The left shoulder of a humanoid robot needs a rounded cover that moves with the arm. Origin at the shoulder's centre: x outward, y to the rear, z up.

- Inside: a drive 70 mm round, from y = −33 to 26.
- Carrier: the arm frame's ring, 74 mm round, from y = 24 to 32, with M2 threads in its rim at x = ±37, y = 28, z = 0. From the ring the frame runs down past the armpit.
- Behind y = 33 a fixed bracket passes as the arm swings from −10° to 130°. Its root stands inward of the cover, also ahead of y = 33, and comes as near as 50 mm to the swing axis (y).
- Below: the upper arm's skin ends 0.2 mm short of a plane through x = 44, z = −13, which falls inward at 37°. The seam should be even.
- Load: touch only. Screw heads should be sunk.
- 50 a year.

This is a ball-like skin with one slanted edge and several openings, for 50 robots a year. Sintered PA12 makes it without tooling, and the wall is 2.5 mm.

The ball is about 95 mm wide and closes over the top at z = 47, so the bracket's root passes it with over 2 mm to spare. It ends at y = 32.4, ahead of the passing bracket. The lower edge follows the slanted plane with 0.2 mm kept back, which gives a 0.4 mm seam.

A 74.4 mm opening goes over the frame's 74 mm ring, with 0.2 mm of play a side. Sintered PA12 scatters by about ±0.3 mm, so the tightest opening is still 74.1 mm. Drawn at 74.1 mm, with only 0.05 mm a side, some covers would jam. At both sides, pads 14 mm high fill the space between skin and ring, so each M2 screw clamps solid nylon, 1.8 mm of it, and bends the skin by no more than the play, about 0.2 mm a side. The heads lie in sunk holes. The same opening runs on 20 mm downward for the frame, which leaves by the open lower edge. In the armpit this opening would shave the wall to a feather edge, so a notch takes the wall out there. It is cut square through the wall, so its edges keep their thickness.

The part in build123d (millimetres):

```python
"""Left shoulder cover."""

import math
from bisect import bisect
from collections import namedtuple
from functools import cache
from itertools import accumulate
from build123d import *

CLEARANCE = {2: 2.4, 2.5: 2.9, 2.9: 3.4, 3: 3.4, 4: 4.5, 5: 5.5, 6: 6.6, 8: 9}  # ISO 273 medium
COUNTERBORE = {2: 4.4, 2.5: 5.2, 2.9: 7, 3: 6.2, 4: 7.6, 5: 9.2, 6: 11, 8: 14}
WALL = 2.5
X, Y, Z = Vector(1, 0, 0), Vector(0, 1, 0), Vector(0, 0, 1)
Fixing = namedtuple("Fixing", "spots m grip sink bite", defaults=(0, 1.5))  # where the heads bear; thread; what they clamp; counterbore depth; least engagement in d
ARM_RING = 37
SHOULDER_SEAM, BALL_REAR = Pos(44, 0, -13) * Rot(0, -37, 0), 32.4
ARMPIT_NOTCH = [(8, -49.5, 3), (40, -49.5), (40, -13), (8, -30, 3)]  # cut square through the wall, where the opening for the arm's frame would shave it thin
BALL_SCREWS = Fixing([Pos(0, 28, 0) * Rot(0, a, 0) * Pos(0, 0, ARM_RING + 2) for a in (-90, 90)], 2, 2, 10)
ARM_ROWS = [(-200, -19.5, 49.5, -34.5, 34.5, 2, 0), (-170, -24, 54, -39, 40, 2, 0), (-125, -27, 56, -42, 44, (2.5, 2.1), 0), (-70, -25, 55, -43, 45, (2.7, 2.1), 0), (-46, -27, 54, -45, 47, (2.8, 2.2), 0),
            (-24, -41, 52, -50, 52, (2.8, 2.2), 0), (0, -47, 48, -52, 55, (2.8, 2.2), 0), (20, -43, 41, -48, 52, (2.8, 2.3), 0), (36, -31, 29, -38, 42, (2.8, 2.3), 0), (44, -17, 15, -22, 25, 2.2, 0), (47, -5, 3, -6, 6, 2, 0)]
CUT, KEEP = Mode.SUBTRACT, Mode.INTERSECT


def belt(*circles):
    """The sketch inside a taut band that runs anticlockwise round circles (u, v, r); r = 0 is a corner, r < 0 a hollow."""
    after = [*circles[1:], circles[0]]
    leave = [math.atan2(b[1] - a[1], b[0] - a[0]) - math.acos((a[2] - b[2]) / math.dist(a[:2], b[:2])) for a, b in zip(circles, after)]
    on = lambda c, angle: (c[0] + c[2] * math.cos(angle), c[1] + c[2] * math.sin(angle))
    edges = []
    for k, (a, b) in enumerate(zip(circles, after)):
        sweep = (leave[k] - leave[k - 1]) % math.tau - math.tau * (a[2] < 0)
        if a[2]:
            edges.append(Edge.make_three_point_arc(on(a, leave[k - 1]), on(a, leave[k - 1] + sweep / 2), on(a, leave[k])))
        edges.append(Edge.make_line(on(a, leave[k]), on(b, leave[k])))
    return Face(Wire(edges))


def outline(points):
    """A polygon (u, v) whose corners (u, v, r) are rounded."""
    if sum(a[0] * b[1] - a[1] * b[0] for a, b in zip(points, [*points[1:], points[0]])) < 0:
        points = points[::-1]
    circles = []
    for before, p, after in zip([points[-1], *points], points, [*points[1:], points[0]]):
        corner, r = Vector(p[:2]), p[2] if len(p) > 2 else 0
        a, b = (Vector(before[:2]) - corner).normalized(), (Vector(after[:2]) - corner).normalized()
        centre = corner + (a + b) * (r / a.cross(b).length) if r else corner
        circles.append((centre.X, centre.Y, math.copysign(r, b.cross(a).Z) if r else 0))
    return belt(*circles)


def rect(u0, u1, v0, v1, r=0):
    return outline([(u0, v0, r), (u1, v0, r), (u1, v1, r), (u0, v1, r)])


def pad(w, h, r=0, u=0, v=0):
    return rect(u - w / 2, u + w / 2, v - h / 2, v + h / 2, r)


def slot(a, b, w):
    return belt((*a, w / 2), (*b, w / 2))


def prism(axis, start, end, sketch):
    """A sketch drawn out along X, Y or Z; u and v are the other two coordinates, in x, y, z order."""
    plane = Plane.YZ if axis.X else Plane.XZ if axis.Y else Plane.XY
    return Solid.extrude(sketch.moved(Pos(axis * start) * plane.location), axis * (end - start))


def slab(axis, start, end, *sketches, mode=Mode.ADD, at=Location()):
    add([prism(axis, start, end, s).moved(at) for s in sketches], mode=mode)


def pegs(places, d, top, bottom):
    return [Solid.make_cylinder(d / 2, top - bottom, Plane(at * Pos(0, 0, bottom))) for at in places]


def drill(places, d, top, bottom):
    if places:
        add(pegs(places, d, top, bottom), mode=CUT)


def clear(*fixings):
    """Clearance holes and counterbores, in the piece that the screws clamp."""
    for f in fixings:
        drill(f.spots, CLEARANCE[f.m], 0, -f.grip - 0.5)
        if f.sink:
            drill(f.spots, COUNTERBORE[f.m], f.sink, 0)


def section(z, x0, x1, y0, y1, n, mid, front_only):
    """The skin's outline at height z, as a rear and a front curve. n: 2 an ellipse, 6 nearly square."""
    x, half, edges = (x0 + x1) / 2, (x1 - x0) / 2, []
    for deep, power in zip((y1 - mid, y0 - mid), n):
        turns = [k * math.pi / 120 for k in range(121)]
        fine = [(x + half * math.copysign(abs(math.cos(t)) ** (2 / power), math.cos(t)), mid + deep * round(math.sin(t), 12) ** (2 / power), z) for t in turns]
        run = [0, *accumulate(math.dist(a, b) for a, b in zip(fine, fine[1:]))]
        marks = [(bisect(run, s := run[-1] * k / 12) - 1, s) for k in range(1, 12)]
        points = [fine[0], *(tuple(a + (b - a) * (s - run[i]) / (run[i + 1] - run[i]) for a, b in zip(fine[i], fine[i + 1])) for i, s in marks), fine[-1]]
        ways = [Y * math.copysign(run[-1] / 12, way * deep) for way in (1, -1)]
        edges.append(Edge.make_spline([Vector(p) for p in points], ways, parameters=list(range(13)), scale=False))
    return Wire([edges[1], Edge.make_line((x0, mid, z), (x1, mid, z))] if front_only else edges)


def even(rows):
    """Rows at even steps, on curves that pass through the given ones and never overshoot them."""
    flat = [(*r[:5], *(r[5] if isinstance(r[5], tuple) else (r[5], r[5])), r[6] if len(r) > 6 else (r[3] + r[4]) / 2) for r in rows]
    steps = [math.hypot(b[0] - a[0], max(abs(v - u) for u, v in zip(a[1:5], b[1:5]))) for a, b in zip(flat, flat[1:])]
    rates = [[(v - u) / h for u, v in zip(a, b)] for a, b, h in zip(flat, flat[1:], steps)]
    slopes = [rates[0], *([2 * p * q / (p + q) if p * q > 0 else 0 for p, q in zip(a, b)] for a, b in zip(rates, rates[1:])), rates[-1]]
    out, count = [], min(max(round(sum(steps) / 15), 9), 24)
    for i in range(count):
        s, k = i * sum(steps) / (count - 1), 0
        while k < len(steps) - 1 and s > steps[k]:
            s, k = s - steps[k], k + 1
        t, h = s / steps[k], steps[k]
        r = [(1 + 2 * t) * (1 - t) ** 2 * a + t * (1 - t) ** 2 * h * p + t * t * (3 - 2 * t) * b + t * t * (t - 1) * h * q for a, b, p, q in zip(flat[k], flat[k + 1], slopes[k], slopes[k + 1])]
        out.append((*r[:5], (r[5], r[6]), r[7]))
    return out


def inside(rows, wall, closed):
    """The rows of the room within a wall. It runs 1 past an open end, and stops short of a closed one."""
    out = []
    for k, r in enumerate(rows):
        a, b = rows[max(k - 1, 0)], rows[min(k + 1, len(rows) - 1)]
        flare = [(b[i] - a[i]) / (b[0] - a[0]) * (-1) ** i for i in range(1, 5)]
        rise = wall * math.sin(math.atan(sum(flare) / 4))
        if k in (0, len(rows) - 1):
            rise = (wall if closed[k > 0] else -1) * (-1 if k else 1)
        out.append((r[0] + rise, *(r[i] - (wall * math.hypot(1, f) - f * rise) * (-1) ** i for i, f in zip(range(1, 5), flare)), *r[5:]))
    return out


@cache
def lofted(rows, wall, closed, front_only, crease):
    rows = inside(rows, wall, closed) if wall else list(rows)
    if front_only and wall:
        rows = [(*r[:6], r[6] + 1) for r in rows]
    lofts = [Solid.make_loft([section(*r, front_only) for r in even(run)]) for run in ([rows[:crease + 1], rows[crease:]] if crease else [rows])]
    if not crease:
        return lofts[0]
    return Solid(Shell([f for s in lofts for f in s.faces() if f.geom_type != GeomType.PLANE or abs(f.center().Z - rows[crease][0]) > 1])).fix()


def skin(rows, wall=0, closed=(False, False), front_only=False, crease=0):
    """A smooth solid through rows, or with a wall the room inside it. crease: the row at which it has an edge."""
    return lofted(tuple(rows), wall, closed, front_only, crease)


def within(shapes, body):
    """Bosses and ribs, ended in the middle of a shell's wall."""
    add([s for shape in shapes for s in (shape & body).solids()])


def arm_skin(wall=0):
    return skin(ARM_ROWS, wall, (False, True))


@cache
def make_left_shoulder_cover():
    with BuildPart() as part:
        add(arm_skin())
        add(arm_skin(WALL), mode=CUT)
        within([prism(Y, 23, 40, pad(120, 14))], arm_skin(WALL / 2))  # pads under the screws
        slab(Z, 0.2, 150, pad(300, 300), mode=KEEP, at=SHOULDER_SEAM)
        slab(Y, BALL_REAR, 80, pad(200, 200), mode=CUT)
        slab(Y, 10, 80, slot((0, 0), (0, -20), 2 * ARM_RING + 0.4), mode=CUT)  # slips over the frame's ring for all the scatter of sintering
        slab(X, -60, 0, outline(ARMPIT_NOTCH), mode=CUT)
        clear(BALL_SCREWS)
    return part.part


result = make_left_shoulder_cover()
```
